Design the upper housing of a small servo, which also mounts it. 30,000 a year. Datum: middle of the servo's underside, z up, mm.

- Mounting face z 19.3; rubber grommets in four 4.4 holes on 49 x 10; plate opening 41 x 20.5.
- Lower housing: 40.1 x 20 at z 14.9. Four 2 mm thread-forming screws at (±18, ±7.9) reach z 21.2.
- Output at x 11.4: bearing 10 x 2.5, underside z 25.35, 100 N; a 5.9 shaft passes out.
- Bush 4 x 2 at x −0.1, underside z 25.3, 112 N; its 2.0 pin ends at z 27.3. A 1.588 pin at x −9.55 ends at z 27.33, 47 N.
- A 2 mm pin circles the output at radius 5.6, top z 24.8. Stop it 110° either side of +x against 157 N.
- A 16.1 wheel turns at x −0.1, z 22.4 to 24.9, and a 14.8 wheel turns with the output, z 16.7 to 22.1.
- Label 9.3 x 14.6 on top. Height limit 32.
- Splashes, −15 to 70 °C.

The bearing, pin tops, stops and mounting all load this part, so it is one moulding in PA6-GF30. Walls are about 1.0 mm and the roof about 1.1 or more away from the bosses, with material added where forces enter.

The bearing seat hangs in a boss that rises to z 29.4. Bosses for bush and pin hang from the roof, and webs tie them together and to the side walls. The bush's full seat bears 112 / (4 × 1.6) = 18 MPa.

Two lugs form the stops. Each is hollowed to the pin's shape and bears on about 3.5 mm², so 157 N gives 45 MPa; a flat face would touch along a line. They lie outside the bearing's way in and clear both wheels.

The tabs are 2.5 mm thick, each stiffened by a rib 2 mm wide. Their holes open to the tips through 2.4 mm slots. Screw pilots of about 1.76 mm at the mouth give 6.3 mm of thread. A shallow recess protects the label's edge.

The 6.3 hole leaves 0.2 mm all round the shaft, straight above the bearing, and an open bearing would let splashes through to the gears. The output's designer is therefore asked for the sealed bearing of this size, 6 × 10 × 3, in place of the 2.5 wide one, and for a journal and shaft end 0.5 mm higher, so that the inner ring keeps its full seat and the horn its room above the boss. This part is drawn to suit: the bearing's underside stays at z 25.35, and the top of its seat lies at z 28.35. The brief's 2.5 wide bearing, pressed home, would sit 0.5 mm too high in it, so the mould must not be cut before the output's designer agrees.

The seam has no gasket, so it gets a bead of polyurethane sealant at assembly, run inside the four screws; silicone's vapour would foul the brushes of the motor inside.

CAD program (CadQuery, mm):

```python
"""Top case."""

import math
import cadquery as cq

case_l, case_w, corner_r = 40.1, 20.0, 0.8  # at the upper seam
upper_seam = 14.9  # closed with a bead of polyurethane sealant
draft_angle = 0.6
shut_draft = 3.0
top_wall = 1.0
screw_x, screw_y, screw_boss_r = 18.0, 7.9, 2.1
screw_pilot_d = 1.7
screw_pilot_top = 25.2
roof_z, roof_edge_r, roof_bend_r, roof_t = 27.9, 0.6, 8.0, 1.1
roof_from, roof_to, nose_z, tail_z = -12.9, 13.2, 26.9, 26.1  # the roof falls to both ends
panel_z, panel_w, panel_to, ramp_top, ramp_foot = 28.5, 16.0, 3.4, -15.0, -18.3
ramp_flare = 36  # the panel's flanks lean out so far at the ramp's foot, and stand upright at its other end
label_x = -9.5
label_l = 9.3
label_w = 14.6
label_r = 0.8
label_recess = 0.15
flutes, flute_pitch, flute_w, flute_from, flute_to, flute_depth = 6, 2.6, 1.9, -3.4, 3.0, 0.15
boss_z, boss_top_r, boss_foot_r, boss_foot_z, boss_edge_r, boss_blend_r = 29.1, 6.7, 7.7, 26.3, 0.8, 0.4
step_z, step_d, step_edge_r, shaft_hole_d = 29.4, 11.2, 0.15, 6.3
tab_z, tab_t, tab_l, tab_w, tab_r = 19.3, 2.5, 54.5, 18.6, 0.6
mount_l, mount_w, mount_d, mount_slot = 49.0, 10.0, 4.4, 2.4
rib_w, rib_end, rib_h, rib_toe, rib_r, rib_toe_r = 2.0, 24.5, 2.2, 0.6, 4.5, 1.0


class Gear:
    def __init__(self, module, teeth, shift, topping):
        self.module, self.teeth, self.shift, self.topping = module, teeth, shift, topping


long_tips = -0.05
pinion_1, wheel_2 = Gear(0.3, 11, 0.5, 0.05), Gear(0.3, 52, -0.5, long_tips)
wheel_3 = Gear(0.4, 39, -0.42, long_tips)
pinion_3, output_wheel = Gear(0.5, 17, 0.6, 0), Gear(0.5, 29, -0.6, 0.1)


def centres(a, b):
    return a.module * (a.teeth + b.teeth) / 2


def tip_d(gear):
    return gear.module * (gear.teeth + 2 + 2 * gear.shift - 2 * gear.topping)


output_x = 11.4
centre_x = output_x - centres(pinion_3, output_wheel)  # the pin of gears 1 and 3
end_x = centre_x - centres(pinion_1, wheel_2)  # the pin of gear 2
centre_pin_d = 2.0
end_pin_d = 25.4 / 16
bush_d = 4.0
bush_l = 2.0
seat_press = 0.02  # of the bush and the bearing; the pins are not pressed into this part
boss_wall, pin_boss_z, pin_seat_top, web_z = 1.1, 25.3, 27.6, 25.6
lead_in = 0.3
tip_z = 33.0
bearing_d = 10.0
bearing_w = 3.0  # sealed; the open one is 2.5
ring_relief_d = 8.6
ring_relief = 0.1
upper_bearing_z = 25.35
seat_ring_d = 12.4
travel = 220
stop_r = 5.6
stop_d = 2.0
lug_t = 4.2
lug_w = 4.6
lug_z = 22.4
lug_y = 3.1
lug_gap = 0.25
inner_rib = 0.9
slope = math.tan(math.radians(draft_angle))
screw_places = [(sx * screw_x, sy * screw_y) for sx in (-1, 1) for sy in (-1, 1)]


def above(z):
    return cq.Workplane("XY", origin=(0, 0, z))


def below(z, x=0):
    return cq.Workplane(cq.Plane(origin=(x, 0, z), xDir=(1, 0, 0), normal=(0, 0, -1)))


def outline(points):
    return cq.Sketch().polygon([*points, points[0]])


def rounded_rect(length, width, radius):
    return cq.Sketch().rect(length, width).vertices().fillet(radius)


def room_plan(z, inset=0.0):
    """The inside of a case part, between its walls and screw bosses."""
    length, width = case_l / 2 - top_wall - inset, case_w / 2 - top_wall - inset
    boss_r = screw_boss_r + inset
    x, y = screw_x - boss_r, screw_y - boss_r
    points = [(length, -y), (length, y), (x, y), (x, width), (-x, width), (-x, y),
              (-length, y), (-length, -y), (-x, -y), (-x, -width), (x, -width), (x, -y)]
    plan = cq.Wire.makePolygon([cq.Vector(px, py, z) for px, py in points], close=True)
    plan = plan.fillet2D(boss_r, [v for v in plan.Vertices() if abs(v.X) < x + 0.01 and abs(v.Y) < y + 0.01])
    return plan.fillet2D(0.5 - inset, [v for v in plan.Vertices() if abs(v.X) > length - 0.01 or abs(v.Y) > width - 0.01])


def seat_hole(x, d, depth):
    """A moulded seat with its lead-in."""
    return (
        cq.Workplane("XZ", origin=(x, 0, pin_boss_z))
        .polyline([(0, 0), (d / 2 + lead_in / 2, 0), (d / 2, lead_in), (d / 2, depth), (0, depth)])
        .close()
        .revolve(360, (0, 0, 0), (0, 1, 0))
    )


def roof_profile(drop=0.0):
    """The top case from the side. Its end walls lean in under the tabs, where the core forms them."""
    lean, knee_z = slope * (tab_z - upper_seam), 2 * tab_z - upper_seam
    foot, end = case_l / 2 - lean, case_l / 2 + lean
    side = outline([(-foot, upper_seam), (foot, upper_seam), (end, knee_z), (end, tail_z - drop), (roof_to, roof_z - drop),
                    (roof_from, roof_z - drop), (-end, nose_z - drop), (-end, knee_z)])
    return side.vertices(">Y").fillet(roof_bend_r)


def polar(radius, angle):
    return radius * math.cos(angle), radius * math.sin(angle)


room_top = room_plan(roof_z, slope * (roof_z - upper_seam))
room = cq.Workplane(obj=cq.Solid.makeLoft([room_plan(upper_seam), room_top], True))
room = room.intersect(cq.Workplane("XZ").placeSketch(roof_profile(roof_t)).extrude(case_w, both=True))
# Bearing seat and pin bosses hang from the roof, with webs between them and to the side walls
room = room.cut(below(roof_z, output_x).circle(seat_ring_d / 2).extrude(roof_z - upper_bearing_z, taper=shut_draft))
for x, d in ((centre_x, bush_d), (end_x, end_pin_d)):
    room = room.cut(below(roof_z, x).circle(d / 2 + boss_wall).extrude(roof_z - pin_boss_z, taper=shut_draft))
for length, width in ((inner_rib, case_w - top_wall), (2 * (centre_x - end_x), inner_rib)):
    room = room.cut(below(roof_z, centre_x).rect(length, width).extrude(roof_z - web_z, taper=draft_angle))
# Two lugs, tied to the side walls, cradle the output's pin at the ends of its travel, outside the bearing's way in
stop_x, stop_y = polar(stop_r, math.radians(travel / 2))
lug_h = roof_z - lug_z
lugs = (
    below(roof_z, output_x + stop_x - stop_d / 8 - lug_t / 2)
    .rarray(1, 2 * lug_y + lug_w, 1, 2)
    .rect(lug_t, lug_w)
    .extrude(lug_h, taper=draft_angle)
    .rarray(1, case_w / 2 + lug_y + lug_w - 1, 1, 2)
    .rect(inner_rib, case_w / 2 - lug_y - lug_w + 1)
    .extrude(lug_h, taper=draft_angle)
)
pin_r = stop_d / 2 - slope * (roof_z - upper_bearing_z)
for x, y, r in (
    (output_x + stop_x, stop_y, pin_r),
    (output_x + stop_x, -stop_y, pin_r),
    (centre_x, 0, tip_d(wheel_3) / 2 + lug_gap),
):
    lugs = lugs.cut(cq.Workplane(obj=cq.Solid.makeCone(r, r + slope * lug_h, lug_h, cq.Vector(x, y, roof_z), cq.Vector(0, 0, -1))))
room = room.cut(lugs)

flanks = []
for x, lean in ((ramp_foot, ramp_flare), (panel_to, shut_draft)):
    foot = panel_w / 2 + (panel_z - nose_z) * math.tan(math.radians(lean))
    points = [(-foot, nose_z), (foot, nose_z), (panel_w / 2, panel_z), (-panel_w / 2, panel_z)]
    flanks.append(cq.Wire.makePolygon([cq.Vector(x, y, z) for y, z in points], close=True))
panel = cq.Workplane(obj=cq.Solid.makeLoft(flanks, True))
foot_z = nose_z + (roof_z - nose_z) * (ramp_foot + case_l / 2) / (roof_from + case_l / 2) - 0.05
ramp = (
    outline([(ramp_foot - 1, foot_z), (ramp_foot, foot_z), (ramp_top, panel_z), (ramp_top + 1, panel_z), (ramp_top + 1, tip_z), (ramp_foot - 1, tip_z)])
    .vertices(cq.NearestToPointSelector((ramp_top, panel_z, 0)))
    .fillet(2)
)
panel = panel.cut(cq.Workplane("XZ").placeSketch(ramp).extrude(case_w, both=True))

top = (
    above(upper_seam)
    .placeSketch(rounded_rect(case_l + 2 * slope * (tab_z - upper_seam), case_w, corner_r))
    .extrude(panel_z - upper_seam, taper=draft_angle)
    .intersect(cq.Workplane("XZ").placeSketch(roof_profile()).extrude(case_w, both=True))
)
top = (
    top.edges()
    .filter(lambda e: e.BoundingBox().zmin > tail_z - 0.5 and not (abs(e.Center().y) < 1 and abs(e.Center().x) < screw_x))
    .fillet(roof_edge_r)
)

# Raised panel with its bevelled flanks, ramp, label recess and flutes
top = top.union(panel)
label = rounded_rect(label_l + 0.2, label_w + 0.2, label_r + 0.1)
top = top.cut(below(panel_z, label_x).placeSketch(label).extrude(label_recess, taper=shut_draft))
fluting = (
    cq.Sketch()
    .rarray(1, flute_pitch, 1, flutes)
    .rect(flute_to - flute_from, flute_w)
    .reset()
    .vertices(">X")
    .fillet(0.8)
)
top = top.cut(below(panel_z, (flute_from + flute_to) / 2).placeSketch(fluting).extrude(flute_depth, taper=shut_draft))

# Stepped shaft boss, blended into the roof
boss = (
    outline([(0, boss_foot_z - 1), (boss_foot_r, boss_foot_z - 1), (boss_foot_r, boss_foot_z), (boss_top_r, boss_z), (step_d / 2, boss_z),
             (step_d / 2 - 0.05, step_z), (0, step_z)])
    .vertices(cq.NearestToPointSelector((boss_top_r, boss_z, 0)))
    .fillet(boss_edge_r)
    .reset()
    .vertices(cq.NearestToPointSelector((step_d / 2 - 0.05, step_z, 0)))
    .fillet(step_edge_r)
)
top = top.union(cq.Workplane("XZ", origin=(output_x, 0, 0)).placeSketch(boss).revolve(360, (0, 0, 0), (0, 1, 0)))


def at_boss_foot(edge):
    box = edge.BoundingBox()
    ends = (edge.startPoint(), edge.endPoint())
    return box.zmin > tail_z and box.zmax < roof_z + 0.1 and all(math.hypot(p.x - output_x, p.y) < boss_foot_r for p in ends)


top = top.edges().filter(at_boss_foot).fillet(boss_blend_r)

# Mounting tabs, each with two open holes and a rib
top = top.union(above(tab_z).placeSketch(rounded_rect(tab_l, tab_w, tab_r)).extrude(tab_t, taper=draft_angle))
top = top.cut(
    below(tab_z + tab_t)
    .rarray(mount_l, mount_w, 2, 2)
    .circle(mount_d / 2)
    .extrude(tab_t, taper=draft_angle)
    .rarray(tab_l, mount_w, 2, 2)
    .rect(tab_l - mount_l, mount_slot)
    .extrude(tab_t, taper=draft_angle)
)
crown = rib_end - math.sqrt(rib_r**2 - (rib_r - rib_h + rib_toe) ** 2)
toe_angle = math.asin((rib_r - rib_h + rib_toe) / rib_r)
arc_x, arc_y = polar(rib_r, (toe_angle + math.pi / 2) / 2)
rib = (
    cq.Workplane("XZ", origin=(0, 0, tab_z + tab_t))
    .moveTo(0, 0)
    .lineTo(rib_end, 0)
    .lineTo(rib_end, rib_toe)
    .threePointArc((crown + arc_x, rib_h - rib_r + arc_y), (crown, rib_h))
    .lineTo(0, rib_h)
    .close()
    .extrude(rib_w / 2, both=True)
    .edges(cq.NearestToPointSelector((rib_end, 0, tab_z + tab_t + rib_toe)))
    .fillet(rib_toe_r)
)
top = top.union(rib.mirror("YZ", union=True))

top = top.cut(room)
# Seat of the upper bearing, relieved over its inner ring
seat_top, seat_r = upper_bearing_z + bearing_w, (bearing_d - seat_press) / 2
top = top.cut(
    cq.Workplane("XZ", origin=(output_x, 0, 0))
    .polyline([(0, lug_z), (bearing_d / 2 + 0.13, lug_z), (bearing_d / 2 + 0.1, upper_bearing_z), (seat_r, upper_bearing_z + lead_in), (seat_r, seat_top),
               (ring_relief_d / 2, seat_top), (ring_relief_d / 2 - 0.05, seat_top + ring_relief), (shaft_hole_d / 2 + 0.05, seat_top + ring_relief),
               (shaft_hole_d / 2, step_z), (0, step_z)])
    .close()
    .revolve(360, (0, 0, 0), (0, 1, 0))
)
top = top.cut(seat_hole(centre_x, bush_d - seat_press, bush_l))
top = top.cut(cq.Workplane("XY", origin=(centre_x, 0, pin_boss_z)).circle(centre_pin_d / 2 + 0.1).extrude(pin_seat_top - pin_boss_z))
top = top.cut(seat_hole(end_x, end_pin_d, pin_seat_top - pin_boss_z))
top = top.cut(
    above(upper_seam)
    .pushPoints(screw_places)
    .circle(screw_pilot_d / 2 + 0.03)
    .extrude(screw_pilot_top - upper_seam, taper=draft_angle)
)

result = top
```
